The frame round a robot's 32 inch display is made of four aluminium bars, mitred at 45°. We need what joins two bars at a corner and keeps the mitre closed. The datum is the frame's outer corner, seen from the front.

Each bar has a 2 mm outer wall and, inside it, a flange 4 mm thick that reaches 14 mm in from the edge. In each flange there is a 3.4 mm hole, countersunk from behind, 32 mm from the corner and 8.5 mm in from the edge. The joint must lie on the flange's front side, since a back sheet covers the other. The display module starts 16 mm above the flange.

The back sheet, screwed on afterwards, carries pushes on the screen, so the joint sees only handling. Dry indoor use; 12,000 a year.

Handling loads alone allow a flat L. I laser-cut it from 3 mm S235, tumble off the burrs and zinc plate it. Cast or moulded corners would need a tool for no gain.

The legs are 13.7 mm wide and reach 40 mm from the corner, 8 mm past the screw holes. The outer edges stay 0.3 mm clear of the bars' walls, so the screws and not the walls settle the position.

Each leg has one M3 thread. In steel, 3 mm gives six turns, so no nut is needed in a place that no spanner reaches. Countersunk M3 × 8 screws come from behind through the 4 mm flange and end 1 mm past the key, far below the display module.

The L is symmetrical about the mitre, so one piece fits all four corners. The inside corner has a 4 mm radius.

The model, in CadQuery:

```python
"""Corner key."""

import cadquery as cq

BEZEL_WALL = 2
BEZEL_FLANGE = 14
BACK_SCREW_IN = 8.5
KEY_SCREW = 32
KEY_THICK = 3

KEY_HOLES = [(BACK_SCREW_IN, KEY_SCREW), (KEY_SCREW, BACK_SCREW_IN)]

near, far, wide = BEZEL_WALL + 0.3, KEY_SCREW + 8, BEZEL_FLANGE + 2
key = (
    cq.Workplane("XY")
    .polyline([(near, near), (far, near), (far, wide), (wide, wide), (wide, far), (near, far)])
    .close()
    .extrude(KEY_THICK)
    .edges("|Z and (<X or >X or <Y or >Y)")
    .fillet(2)
    .edges("|Z")
    .edges(cq.selectors.NearestToPointSelector((wide, wide, KEY_THICK / 2)))
    .fillet(4)
    .faces(">Z")
    .workplane(origin=(0, 0, KEY_THICK))
    .pushPoints(KEY_HOLES)
    .hole(3)
)

result = key
```
